A combat robot's battery would fly forward whenever the robot hits a wall at 3 m/s. Design the holder for its front end; one a year.

Datum, in mm: x rearward, y outward to the left, z up from the floor. The 64 g pack fills x -7.5 to 45.5, y 41.3 to 61.3 and z 10 to 39. A strap and pad hold it further back, and a foam block, 6 thick, goes between its nose and your piece. If the foam gives 4, the push averages about 70 N and peaks near 140 N, since foam pushes back harder the more it gives.

The floor plate's top is at z 6; two 3 mm screws come up through it at x -18.5, y 44 and 54. An upright stands at y 40, with an open window beside the pack from x -20 to 6, z 20 to 38.5. A metal block on that upright, out to y 50, comes down to z 40.9. The pack is lowered outboard of its place, then its nose is swung in sideways, so that side must stay open.

The pack needs a stop ahead, a rest below and a guard above, all open to one side. Printing in PA12 makes that shape in one piece.

A 2 mm wall stands ahead of the foam. Alone it would bend under 140 N, so two ribs, 1.6 mm thick, run from near its top down to a toe 12.5 mm further forward. The screws enter 7 mm bosses on these ribs. The push comes about 18 mm above the floor plate, so it also tips the piece about its toes, 9.5 mm ahead of the screws, and pulls each screw with about 130 N; the thread in PA12 bears several times that.

A ledge 4 mm high carries the last 4 mm of the pack's nose level with its pad. A 1.2 mm roof lies over the inner part and keeps the soft pack off the metal block; its top at z 40.5 just clears that block. A 1 mm skin runs back along the upright to x 8 and covers the window beside the pack. The outer side is left open, so the nose can swing in against the foam.

CAD program (FreeCAD, mm):

```python
"""Battery shoe, drawn in side view: X is the datum's x, Y its z (up) and Z its y (outward).
Holds the nose of the pack: a wall ahead of it, a ledge under it, a roof below the metal block, and a side that shuts the upright's window"""

import FreeCAD as App
import Part
from FreeCAD import Vector
from math import sqrt

BASE_Z, BASE_T = 3, 3
FLOOR = BASE_Z + BASE_T
WALL_T = 10
UPRIGHT_Y = 30
UPRIGHT_OUT = UPRIGHT_Y + WALL_T
BACK_X = 44
BATTERY_RELIEF_DEPTH = 1.5
SMALL_PILOT = 2.3
BATTERY = (53, 20, 29)
PAD_T = 4
BUFFER_T = 6
BATTERY_REAR = BACK_X + BATTERY_RELIEF_DEPTH
BATTERY_Z = FLOOR + PAD_T
BATTERY_FRONT, BATTERY_TOP = BATTERY_REAR - BATTERY[0], BATTERY_Z + BATTERY[2]
SHOE_Y, SHOE_X, SHOE_WALL, SHOE_SKIN, SHOE_TOE_X = (UPRIGHT_OUT + 0.1, 58), BATTERY_FRONT - BUFFER_T, 2, 1, -28
SHOE_LAP, SHOE_ROOF_Y, SHOE_TOP, SHOE_TAIL_X = 4, 49, BATTERY_TOP + 1.5, 8
SHOE_SCREW_X, SHOE_SCREW_Y, SHOE_BOSS_D, SHOE_BOSS_H, SHOE_RIB_T = -18.5, (44, 54), 7, 9, 1.6


def outline(*nodes):
    """A face, anticlockwise through corners (x, y) and rounded square corners (x, y, radius)."""
    points = [Vector(n[0], n[1], 0) for n in nodes]
    ends, arcs = [], []
    for k, n in enumerate(nodes):
        point = points[k]
        if len(n) > 2:
            radius = n[2]
            back = (points[k - 1] - point).normalize()
            ahead = (points[(k + 1) % len(nodes)] - point).normalize()
            start, end = point + back * radius, point + ahead * radius
            middle = point + (back + ahead) * (radius * (1 - sqrt(0.5)))
            ends.append((start, end))
            arcs.append(Part.Arc(start, middle, end).toShape())
        else:
            ends.append((point, point))
            arcs.append(None)
    edges = []
    for k, arc in enumerate(arcs):
        edges.append(Part.LineSegment(ends[k - 1][1], ends[k][0]).toShape())
        if arc:
            edges.append(arc)
    return Part.Face(Part.Wire(edges))


def box_outline(x0, x1, y0, y1):
    return outline((x0, y0), (x1, y0), (x1, y1), (x0, y1))


def slab(face, z0, z1):
    """Extrudes a face from z0 to z1."""
    return face.translated(Vector(0, 0, z0)).extrude(Vector(0, 0, z1 - z0))


def drill(at, along, d, depth):
    """The cutter for a drilled hole, with its point."""
    hole = Part.makeCylinder(d / 2, depth, at, along)
    return hole.fuse(Part.makeCone(d / 2, 0, 0.3 * d, at + along * depth, along))


(inner, outer), front, lap = SHOE_Y, SHOE_X - SHOE_WALL, BATTERY_FRONT + SHOE_LAP
up = Vector(0, 1, 0)

shoe = slab(outline((front, FLOOR), (lap, FLOOR), (lap, BATTERY_Z, 1), (SHOE_X, BATTERY_Z), (SHOE_X, SHOE_TOP), (front, SHOE_TOP)), inner, outer)
parts = [
    slab(box_outline(front, lap, SHOE_TOP - 1.2, SHOE_TOP), inner, SHOE_ROOF_Y),
    slab(outline((front, BATTERY_Z), (SHOE_TAIL_X, BATTERY_Z, 2), (SHOE_TAIL_X, SHOE_TOP, 2), (front, SHOE_TOP)), inner, inner + SHOE_SKIN),
]
for y in SHOE_SCREW_Y:
    parts.append(slab(outline((SHOE_TOE_X, FLOOR), (front, FLOOR), (front, BATTERY_TOP), (SHOE_TOE_X, FLOOR + 2)), y - SHOE_RIB_T / 2, y + SHOE_RIB_T / 2))
    parts.append(Part.makeCylinder(SHOE_BOSS_D / 2, SHOE_BOSS_H, Vector(SHOE_SCREW_X, FLOOR, y), up))
shoe = shoe.multiFuse(parts).removeSplitter()
for y in SHOE_SCREW_Y:
    shoe = shoe.cut(drill(Vector(SHOE_SCREW_X, FLOOR, y), up, SMALL_PILOT, SHOE_BOSS_H - 1.5))

result = shoe.removeSplitter()
Part.show(result)
```
